A steel fork, 2.5 mm thick with 6 mm eyes and 22 mm between its cheeks, swings up to 52° either way on a 4 mm steel pin that is fixed across a 14 mm wide aluminium shank. One bearing piece in each eye must keep steel off steel and the fork centred on the shank, run without grease in daily wash water, and take half of a steady 187 N spring pull; 4800 are needed a year.

It is a small, ungreased bearing that runs wet, in large numbers, which suits moulded acetal: it slides on steel without grease and takes up little water.

The body is 6.09 mm across for a push fit in the 6 mm eye. Its bore of 4.3 leaves the pin free to turn. Even if only the fork's thickness carries, the pressure is 94 / (4 × 2.5) = 9.4 MPa.

On each side there are (22 − 14) / 2 = 4 mm between cheek and shank. A collar 3.75 mm long fills that and leaves 0.25 of play. It is also captive there, so the bush can't fall out over the food. The body stands 0.5 mm out of the fork's far side, so the pin's head or clip rubs on plastic. The collar tapers from 8.8 to 8.6 mm to leave the mould.

The model, in CadQuery:

```python
"""Bush. Stands in a fork's eye from inside; its collar is captive between the fork and the shank."""

import cadquery as cq

SHANK_D = 14
PIN_D = 4
FORK_T = 2.5
FORK_GAP = 22
BUSH_D = 6
BUSH_PLAY = 0.25

collar, bore = (FORK_GAP - SHANK_D) / 2 - BUSH_PLAY, PIN_D + 0.3
radius, top, edge = (BUSH_D + 0.09) / 2, FORK_T + 0.5, 0.3

bush = (
    cq.Workplane("XZ")
    .polyline([
        (bore / 2, -collar),
        (8.6 / 2, -collar),
        (8.8 / 2, 0),
        (radius, 0),
        (radius, top - edge),
        (radius - edge, top),
        (bore / 2, top),
    ])
    .close()
    .revolve(360, (0, 0), (0, 1))
)

result = bush
```
